- Carries two 14500 cells on a robot's deck. Pupils lift them out upward, without tools.
- Datum: the holder's middle, on the deck; x forward, y along the cells.
- Cells: 14.3 mm across, up to 50.5 mm long, lying at x ±7.6, head to tail.
- Four sprung contacts, 9.4 mm wide, 14.4 high and 0.35 thick, have their backs at y ±27.8. Each presses a cell with 12 N. Their tails are soldered into the deck, and the solder must not carry that force.
- Stop a 50.3 mm cell within 0.3 mm of travel each way: it presses each contact back 1.0 mm, and they spring back from 1.3 at most.
- A pull tape, 10 mm wide and 0.15 thick, runs under both cells.
- The deck has 2 mm holes at (-7.6, 10) and (7.6, -10).
- Motor brackets stand 15.95 mm ahead.
- A second deck lies 30 mm above the first, so lifted cells leave to the rear.
- 5,000 a year.

The contacts do the holding, so the troughs can stay open. Their walls are 7.2 mm high, below the cells' middle, and the cells lift straight up, clear of them after 6 mm and of the contacts' tongues after 10.5. The second deck leaves 14.5 mm above the cells, so they then go out to the rear. Nylon suits the contacts' steady push and the heat of soldering beside it.

The end walls are 3.7 mm thick and slotted for the contacts. A wedge at the foot of each slot seats the contact's lower edge, so the spring force goes into the wall and not the solder. Windows behind leave the tongues room to bend back.

A 50.3 mm cell meets the end wall after 0.25 mm at its minus end. At the plus end two ribs stop its shoulder after 0.25 mm, on either side of the button. With the draft each gap is at most 0.29 mm, so a drop presses the tongues back no more than 1.29 mm, within the 1.3 they spring back from. End walls of 3.5 mm, and ribs 0.45 mm further from the cell, would stop it only after 0.45 and 0.7 mm, and let the tongues go back 1.45 and 1.7. A 50.5 mm cell still has 0.3 mm of play in all.

Two 1.8 mm pegs place it on the deck, and the soldered contacts hold it down. A shallow band across the troughs lets the tape lie flush. The thick wedges beside the troughs are cored out from below against sink marks. Every other opening faces upward, so a two-part mould makes it.

The part in build123d (millimetres):

```python
"""Cell holder."""

from build123d import *

DRAFT = 1
FINE_DRAFT = 0.6
CELL_L = 50.3
CELL_NUB_H = 1.2
POLE_T = 0.2
HOLDER_W = 31.6
HOLDER_L = 58.2
HOLDER_FLOOR = 1.2
CELL_PITCH, TROUGH_R, TROUGH_WALL_H = 15.2, 7.3, 7.2
END_WALL_T, END_WALL_H, END_CORNER = 3.7, 15.5, (2.2, 6)
END_WINDOW_W, END_RIB_GAP, END_NOTCH = 5.6, 2.4, 3
GUIDE_W, GUIDE_T, GUIDE_FLOOR, GUIDE_HEEL, GUIDE_PLAY = 9.6, 1, 0.6, 2, 0.05
SPOT_Y, SPOT_D, SPOT_HOLE, SPOT_FLOOR = 20.5, 6.4, 3, 1
CELL_FLOAT, STOP_RIB_W, STOP_RIB_PITCH = 0.25, 1.2, 7.4  # beyond 0.3 of float the contacts would stay bent
PEG_D, PEG_L, PEG_PLAY = 2, 1.5, 0.2
PEGS = [(-CELL_PITCH / 2, 10), (CELL_PITCH / 2, -10)]
CONTACT_Y = 27.8  # back of the contact
CONTACT_T = 0.35
TAIL_W = 1.4
TAPE_W = 10
TAPE_T = 0.15
TAPE_PLAY = 0.3
UP = (Align.CENTER, Align.CENTER, Align.MIN)
DOWN = (Align.CENTER, Align.CENTER, Align.MAX)


def row(count, pitch):
    return [(k - (count - 1) / 2) * pitch for k in range(count)]


inner, bays = HOLDER_L - 2 * END_WALL_T, row(2, CELL_PITCH)
with BuildPart() as holder:
    # tray with two troughs
    with BuildSketch():
        Rectangle(HOLDER_W, inner + END_WALL_T)
    extrude(amount=TROUGH_WALL_H, taper=FINE_DRAFT)
    with Locations(*[(x, 0, HOLDER_FLOOR + TROUGH_R) for x in bays]):
        Cylinder(TROUGH_R, HOLDER_L, rotation=(90, 0, 0), mode=Mode.SUBTRACT)
    # end walls, with sloped corners and a notch between the bays
    with BuildSketch():
        with GridLocations(0, HOLDER_L - END_WALL_T, 1, 2):
            Rectangle(HOLDER_W, END_WALL_T)
    extrude(amount=END_WALL_H, taper=FINE_DRAFT)
    with BuildSketch(Plane.XZ):
        for way in (1, -1):
            Polygon((way * HOLDER_W / 2, END_WALL_H - END_CORNER[1]), (way * HOLDER_W / 2, END_WALL_H), (way * (HOLDER_W / 2 - END_CORNER[0]), END_WALL_H), align=None)
        Polygon((0, END_WALL_H - END_NOTCH), (END_NOTCH / 2, END_WALL_H), (-END_NOTCH / 2, END_WALL_H), align=None)
    extrude(amount=HOLDER_L, both=True, mode=Mode.SUBTRACT)
    # windows and guides of the contacts, and the ribbed middle pillar
    with BuildPart(mode=Mode.PRIVATE) as guide:
        with BuildSketch(Plane.XY.offset(GUIDE_FLOOR)):
            with Locations((0, CONTACT_Y - GUIDE_T / 2)):
                Rectangle(GUIDE_W, GUIDE_T)
        extrude(amount=END_WALL_H, taper=-FINE_DRAFT)
        # a wedge at the foot seats the contact's lower edge, so that the solder bears no spring force
        with BuildSketch(Plane.YZ.shift_origin((0, CONTACT_Y, GUIDE_FLOOR))):
            Polygon((-CONTACT_T - GUIDE_PLAY, 0), (-GUIDE_T - GUIDE_PLAY, GUIDE_HEEL), (-GUIDE_T - GUIDE_PLAY, 0), align=None)
        extrude(amount=GUIDE_W, both=True, mode=Mode.SUBTRACT)
        with Locations((0, CONTACT_Y - CONTACT_T / 2)):
            Box(TAIL_W + 0.4, GUIDE_T, GUIDE_FLOOR + GUIDE_HEEL, align=UP)
    with GridLocations(CELL_PITCH, 0, 2, 1):
        with PolarLocations(0, 2):
            add(guide.part, mode=Mode.SUBTRACT)
    with BuildSketch(Plane.XY.offset(GUIDE_FLOOR + GUIDE_HEEL)):
        with GridLocations(CELL_PITCH, HOLDER_L - END_WALL_T, 2, 2):
            Rectangle(END_WINDOW_W, END_WALL_T + 0.2)
        with GridLocations(0, HOLDER_L, 1, 2):
            Rectangle(END_RIB_GAP, END_WALL_T)
    extrude(amount=END_WALL_H, taper=-FINE_DRAFT, mode=Mode.SUBTRACT)
    # the pull tape lies flush in the troughs
    with Locations(*[(x, 0, HOLDER_FLOOR + TROUGH_R) for x in bays]):
        Cylinder(TROUGH_R + TAPE_T, TAPE_W + 2 * TAPE_PLAY, rotation=(90, 0, 0), mode=Mode.SUBTRACT)
    with BuildSketch(Plane.XY.offset(HOLDER_FLOOR)):
        with PolarLocations(0, 2):
            with Locations((bays[1], CELL_L / 2 - CELL_NUB_H + POLE_T + CELL_FLOAT)):
                with GridLocations(STOP_RIB_PITCH, 0, 2, 1):
                    Rectangle(STOP_RIB_W, END_WALL_T / 2, align=(Align.CENTER, Align.MIN))
    extrude(amount=TROUGH_WALL_H - HOLDER_FLOOR, taper=FINE_DRAFT)
    # spot faces and holes for screws, which this robot leaves unused
    with Locations((0, 0, SPOT_FLOOR)):
        with GridLocations(CELL_PITCH, 2 * SPOT_Y, 2, 2):
            Cylinder(SPOT_D / 2, TROUGH_R, align=UP, mode=Mode.SUBTRACT)
            Hole(SPOT_HOLE / 2)
    # the wedges beside the troughs are cored out from below
    with BuildSketch(Plane.XZ):
        Trapezoid(7.6, 3.7, 50, align=(Align.CENTER, Align.MIN))
        for way in (1, -1):
            edge = HOLDER_W / 2 - HOLDER_FLOOR
            Polygon(*[(way * x, z) for x, z in ((edge - 3.2, 0), (edge, 0), (edge - 0.1, 2.6), (edge - 1.1, 2.6))], align=None)
    coring = extrude(amount=inner / 2, both=True, mode=Mode.PRIVATE)
    with BuildPart(mode=Mode.SUBTRACT):
        with BuildSketch():
            Rectangle(HOLDER_W, inner - 1)
        extrude(amount=TROUGH_WALL_H, taper=2 * DRAFT)
        add(coring, mode=Mode.INTERSECT)
    # pegs locate it on the deck, and the shoulders of the soldered contacts hold it down
    with Locations(*PEGS):
        Cylinder((PEG_D - PEG_PLAY) / 2, PEG_L, align=DOWN)
    chamfer(holder.edges().group_by(Axis.Z)[0], 0.3)

result = holder.part
```
